A tube has to carry the output's angle from the front plate of a hollow joint back to an encoder, with a 10 mm cable bundle inside it. Depths are measured rearward from its seat on the plate.

The plate is aluminium, with a hole 15 mm wide and 3.3 deep ahead of the seat. The room between the seat and the motor's cam is 1.3 mm. The cam carries a rubber lip seal for a 15 mm shaft, from depth 1.3 to 5.3, which turns round the tube at up to 4,080 rpm in grease. The motor's turning parts, bored 15.6 mm, surround it from 8.3 to 51.6, and a fixed circuit board with a 15.4 mm hole from 52.9 to 53.9. An encoder carrier with an internal M14 × 0.5 thread, 3 mm long, goes on last from the rear and ends at 57.2.

The tube carries only that carrier, a few grams, but must run true. Needed: 1,500 a year.

The seal's lip runs on this tube at motor speed, so it needs a hard, ground surface: steel, turned from 42CrMo4. As supplied, quenched and tempered, that steel has only about 30 HRC, and a lip at 3.2 m/s wants at least 45. The land must therefore be induction-hardened to about 50 HRC before the finishing cuts, then plunge-ground. The bore is 12 mm and the main diameter 14.6, which leaves a 1.3 mm wall, 0.5 mm of air to the spinning shaft and 0.4 mm to the board.

The seal land is 15 mm across and 5 long, then tapers down over 1 mm. The seal therefore slides up a slope onto its land during assembly. Before that, it must pass the rear thread and the square shoulder ahead of it, a step from the 13.3 mm undercut to 14.6 mm. A free lip is some 0.5 to 1 mm narrower than its 15 mm shaft, so these edges could cut it. A smooth plastic cap with a tapered nose and a 0.2 mm wall must cover both on the way through; it comes off at the rear.

The front end is a 14.98 mm nose, 3.2 long, for bonding into the plate. Alone it would not hold the tube straight: 0.02 mm of play over about 2.6 mm of contact lets the far end wander some 0.4 mm. A 17.6 mm collar, 0.8 thick, seats on the plate and squares it.

The rear thread is M14 × 0.5, smaller than the tube, so the whole rear end passes through seal and shaft. A 1 mm undercut lets the thread run out.

The part in CadQuery (millimetres):

```python
"""Output tube, front end up: z = 0 is its seat on the plate, and depths behind the seat are negative z."""

import cadquery as cq

LENGTH = 71.68
MOUNT_DEPTH = 9
BORE_D = 12
PILOT_H, PLATE_T, RING_H, BRIM_T = 1.5, 3.5, 11, 3
HOUSING_L = 28
BRAKE_HOUSING_L = 9.5
Z_GEAR_TOP = LENGTH - PILOT_H - PLATE_T
Z_MOUNT = LENGTH - MOUNT_DEPTH
Z_RING = Z_MOUNT - RING_H
Z_HOUSING = Z_RING - BRIM_T
Z_SEAM = Z_HOUSING - HOUSING_L
EDGE = 0.2
LEAD = 0.3
CLOSE_BOND = 0.02
RELIEF_W = 1
RELIEF_DEPTH = 0.35
PLATE_RECESS = 0.9
TUBE_SEAT_D, TUBE_NOSE, TUBE_COLLAR_D, TUBE_COLLAR_T, TUBE_LAND_L, TUBE_D, TUBE_THREAD = 15, 3.2, 17.6, 0.8, 5, 14.6, 14
Z_TUBE = Z_GEAR_TOP + PLATE_RECESS
SHAFT_SEAL = (15, 24, 4)  # in the cam, on the output tube
RIM_H = 1.5
RIM_Z = -BRAKE_HOUSING_L - RIM_H
BOARD_GAP = 4
Z_DRIVER_TOP = Z_SEAM + RIM_Z
Z_ENCODER = Z_DRIVER_TOP + BOARD_GAP
MAGNET_T = 1
SENSOR_H = 0.9
SENSOR_GAP = 0.4
Z_OUTPUT_MAGNET = Z_ENCODER - SENSOR_H - SENSOR_GAP - MAGNET_T
OUTPUT_CARRIER_H = 3
CARRIER_FLANGE_T = 1
Z_OUTPUT_CARRIER = Z_OUTPUT_MAGNET - CARRIER_FLANGE_T

TUBE_END, TUBE_LAND_END = Z_OUTPUT_CARRIER - Z_TUBE, -TUBE_COLLAR_T - TUBE_LAND_L
TUBE_OUT = [(TUBE_SEAT_D - CLOSE_BOND, TUBE_NOSE, LEAD), (TUBE_SEAT_D - CLOSE_BOND, 0), (TUBE_COLLAR_D, 0, 0.1), (TUBE_COLLAR_D, -TUBE_COLLAR_T, 0.1),
            (SHAFT_SEAL[0], -TUBE_COLLAR_T), (SHAFT_SEAL[0], TUBE_LAND_END), (TUBE_D, TUBE_LAND_END - 1),
            (TUBE_D, TUBE_END + OUTPUT_CARRIER_H), (TUBE_THREAD, TUBE_END + OUTPUT_CARRIER_H), (TUBE_THREAD, TUBE_END, LEAD)]
TUBE_IN = [(BORE_D, TUBE_NOSE, EDGE), (BORE_D, TUBE_END, EDGE)]
TUBE_GROOVE = (TUBE_THREAD - 2 * RELIEF_DEPTH, TUBE_END + OUTPUT_CARRIER_H - RELIEF_W, RELIEF_W)  # root diameter, lower wall, width


def half_section(outside, inside):
    """The section of a turned piece on one side of its axis, with its chamfers."""
    corners = [*outside, *reversed(inside)]
    points = []
    for i, (d, z, *size) in enumerate(corners):
        corner = cq.Vector(d / 2, z, 0)
        if not size:
            points.append(corner)
            continue
        for next_d, next_z, *_ in (corners[i - 1], corners[(i + 1) % len(corners)]):
            along = (cq.Vector(next_d / 2, next_z, 0) - corner).normalized()
            points.append(corner + along * size[0])
    return cq.Workplane("XZ").polyline([(p.x, p.y) for p in points]).close()


root, low, width = TUBE_GROOVE
groove = cq.Workplane("XY", origin=(0, 0, low)).circle(TUBE_D / 2).circle(root / 2).extrude(width)

tube = half_section(TUBE_OUT, TUBE_IN).revolve(360, (0, 0, 0), (0, 1, 0)).cut(groove)

result = tube
```
